On the 8 mm brass shaft of a variable capacitor, this part takes up to 30 A of RF current from a ring of 12 sprung fingers. It is also the shoulder that the rotor's blades are clamped against by a nut. Measured from the last blade's face, the fingers' flat near side lies at 13.6 mm and a fixed bearing bush, 10 mm across, at 14.0. The fingers' tips lie on a circle of 12 mm and their roots on one of 40. Bent by 0.3 mm, each presses with 2.7 N. The shaft turns half a turn at 60 degrees a second. There are two per machine, 80 a year.

One face clamps blades, the other is a sliding contact. The length settles both: 13.9 mm bends the fingers by 0.3 and leaves 0.1 mm of end play to the bush.

The outside is 16 mm, so the tips reach 2 mm in over its rim and touch it well away from their stiff roots. All 12 press with 32 N together, and each carries up to about 2.5 A.

It is turned from brass, like the shaft, and silver-brazed on. The bore of 8.1 mm leaves the thin gap that the braze fills. The joint carries the current with no loose contact, and each kilonewton of the nut's clamping puts only about 3 MPa on it. A plating of 20 µm of silver after brazing gives the fingers a good surface with some depth to wear.

CAD program (CadQuery, mm):

```python
"""Slip ring."""

import cadquery as cq

SLIP_RING_D = 16
SHAFT_D = 8
ROTOR_TO = 103
CAP_FRONT = 117
WIPER_T = 0.4
FINGER_BENT = 0.3
SHAFT_SHOULDER = CAP_FRONT - WIPER_T + FINGER_BENT


def make_ring(outside, inside, length):
    """Plain spacers, bushes, washers and tubes."""
    return cq.Workplane("XY").circle(outside / 2).circle(inside / 2).extrude(length)


def make_slip_ring():
    """Brazed to the shaft: the blades are clamped against it, the wiper's fingers bear on its face, and the front bush leaves it 0.1 of end play."""
    return make_ring(SLIP_RING_D, SHAFT_D + 0.1, SHAFT_SHOULDER - ROTOR_TO)


result = make_slip_ring()
```
